- Fork that carries a robot's hip below the trunk and, turned over, its ankle above the foot. 20 a year.
- Datum: the point where roll axis (y, rearward positive) and pitch axis (x) cross. The fork's base lies at z −42.
- Base: a servo horn with a 10 mm hub and eight M2.5 on a 22 mm circle about x 0, y 0. At the foot, four screws on the same circle.
- Roll servo: its horn faces forward at y 27, with a 10 mm hub and M2.5 on a 22 mm circle.
- Opposite it, an idler disc faces forward at y −30 with the same hub and holes. It floats along its axis and takes no thrust.
- The joint between them sweeps about 32 mm round the roll axis.
- The joint has to go in along z, with its hubs in place.
- A kick sends 120 N along the roll axis.

The horn bears on the outside of one cheek and the idler on the inside of the other. With 3 mm walls that makes the fork exactly 60 mm outside, the width of a stock 60 × 50 × 3 tube. A sawn slice of 6061-T6 tube gives square, parallel cheeks without a bend. The fourth wall comes off last, so the slice stays stiff while it is cut.

Each cheek ends 3 mm past the axis in an open 10.4 mm notch, so the hubs slide in, and five screws hold it from the closed side. Chamfers lead the joint in.

The idler floats, so one cheek takes the whole kick. At the foot of its 11 × 16 mm window, 33.4 mm from the axis, that is at most 120 × 33.4 / (20.3 × 3²/6) = 132 MPa, against about 276 at yield. The slice is 32 mm wide, with a slight waist. The base has all eight holes, so one shape serves hip and foot.

The part in build123d (millimetres):

```python
"""Leg yoke. Hip and ankle yoke; the origin is where the roll and pitch axes cross."""

import math
from types import SimpleNamespace as Sizes
from build123d import *

LARGE = Sizes(name="Large", nose=13, tail=42, body=15, crown=13.5, face=17, case=20.5, seat=19.5, horn=23.5, horn_d=28, hub_d=10,
              circle=22, bolt=2.5, lug_x=17.3, lug_y=(4, -18, -40), end_x=11, end_y=-45.3, socket_y=-29)
CLEAR = {2: 2.2, 2.5: 2.7, 3: 3.2}
PLATE = 3
HUB_PLAY, LEAD_IN, NOTCH_THROAT = 0.2, 0.4, 2
CORNER = 1.6                             # inside corners of milled windows
YOKE_TUBE = Sizes(w=60, h=50)            # a yoke is a slice of rectangular tube without its fourth wall
YOKE_H, YOKE_W, YOKE_WAIST, YOKE_FRONT = 42, 32, 29.5, -33
YOKE_BACK = YOKE_FRONT + YOKE_TUBE.w
YOKE_WINDOW = Sizes(z=-27, w=11, h=16)
PAST_AXIS = 3                            # a cheek ends this far beyond its axis
Y = Vector(0, 1, 0)
Z = Vector(0, 0, 1)
ON = (Align.CENTER, Align.CENTER, Align.MIN)


def polar(radius, angle):
    return radius * math.cos(math.radians(angle)), radius * math.sin(math.radians(angle))


def bolt_circle(servo, angles):
    return [polar(servo.circle / 2, a) for a in angles]


HALF_CIRCLE = range(-90, 91, 45)
FULL_CIRCLE = range(0, 360, 45)


def horn_seat(servo, at, solid_side):
    """Open notch for a horn's hub, flared at its mouth."""
    notch = servo.hub_d + 2 * HUB_PLAY
    with BuildSketch() as seat:
        with Locations(Location(at, solid_side)):
            Circle(notch / 2)
            Rectangle(notch, notch, align=(Align.MAX, Align.CENTER))
            Polygon((-NOTCH_THROAT, -notch / 2), (-NOTCH_THROAT, notch / 2), (-NOTCH_THROAT - notch / 2, notch), (-NOTCH_THROAT - notch / 2, -notch), align=None)
            with Locations(*bolt_circle(servo, HALF_CIRCLE)):
                Circle(CLEAR[servo.bolt] / 2)
    return seat.sketch


def drill(d, mouths, into, depth):
    """Plain holes from their mouths along a direction."""
    with Locations(*[Plane(tuple(m), z_dir=into) for m in mouths]):
        Cylinder(d / 2, depth, align=ON, mode=Mode.SUBTRACT)


def lead_in(edge, across, out, length):
    """Chamfers a fork's mouth at the point `edge`: the metal lies `across` from there, and the mouth opens `out`."""
    with BuildSketch(Plane(Vector(edge), x_dir=across, z_dir=across.cross(out))) as corner:
        Polygon((-LEAD_IN, -2 * LEAD_IN), (2 * LEAD_IN, LEAD_IN), (-LEAD_IN, LEAD_IN), align=None)
    extrude(corner.sketch, amount=length / 2, both=True, mode=Mode.SUBTRACT)


def wall_x(x):
    """Sketch plane across X: its axes are y and z."""
    return Plane.YZ.offset(x)


def wall_y(y):
    """Sketch plane across Y: its axes are x and z, and it looks toward -y."""
    return Plane.XZ.offset(-y)


with BuildPart() as yoke:
    with BuildSketch(wall_x(0)) as section:
        with Locations(((YOKE_FRONT + YOKE_BACK) / 2, -YOKE_H)):
            Rectangle(YOKE_TUBE.w, YOKE_H + PAST_AXIS, align=(Align.CENTER, Align.MIN))
        with Locations(((YOKE_FRONT + YOKE_BACK) / 2, PLATE - YOKE_H)):
            Rectangle(YOKE_TUBE.w - 2 * PLATE, YOKE_TUBE.h, align=(Align.CENTER, Align.MIN), mode=Mode.SUBTRACT)
    extrude(amount=YOKE_W / 2, both=True)
    with BuildSketch(wall_y(0)):
        with BuildLine():
            Polyline((0, -YOKE_H), (YOKE_W / 2, -YOKE_H), (YOKE_W / 2, 2 * PLATE - YOKE_H))
            ThreePointArc((YOKE_W / 2, 2 * PLATE - YOKE_H), (YOKE_WAIST / 2, PLATE - YOKE_H / 2), (YOKE_W / 2, 0))
            Polyline((YOKE_W / 2, 0), (YOKE_W / 2, PAST_AXIS), (0, PAST_AXIS))
            mirror(about=Plane.YZ)
        make_face()
        add(horn_seat(LARGE, (0, 0), -90), mode=Mode.SUBTRACT)
        with Locations((0, YOKE_WINDOW.z)):
            RectangleRounded(YOKE_WINDOW.w, YOKE_WINDOW.h, CORNER, mode=Mode.SUBTRACT)
    extrude(amount=-YOKE_FRONT, both=True, mode=Mode.INTERSECT)
    drill(LARGE.hub_d + HUB_PLAY, [(0, 0, -YOKE_H)], Z, PLATE)
    with Locations((0, 0, -YOKE_H)):
        Cone((LARGE.hub_d + HUB_PLAY) / 2 + LEAD_IN, (LARGE.hub_d + HUB_PLAY) / 2, LEAD_IN, align=ON, mode=Mode.SUBTRACT)
    drill(CLEAR[2.5], [(x, y, -YOKE_H) for x, y in bolt_circle(LARGE, FULL_CIRCLE)], Z, PLATE)
    lead_in((0, YOKE_FRONT + PLATE, PAST_AXIS), -Y, Z, 2 * YOKE_W)
    lead_in((0, YOKE_BACK - PLATE, PAST_AXIS), Y, Z, 2 * YOKE_W)

result = yoke.part
```
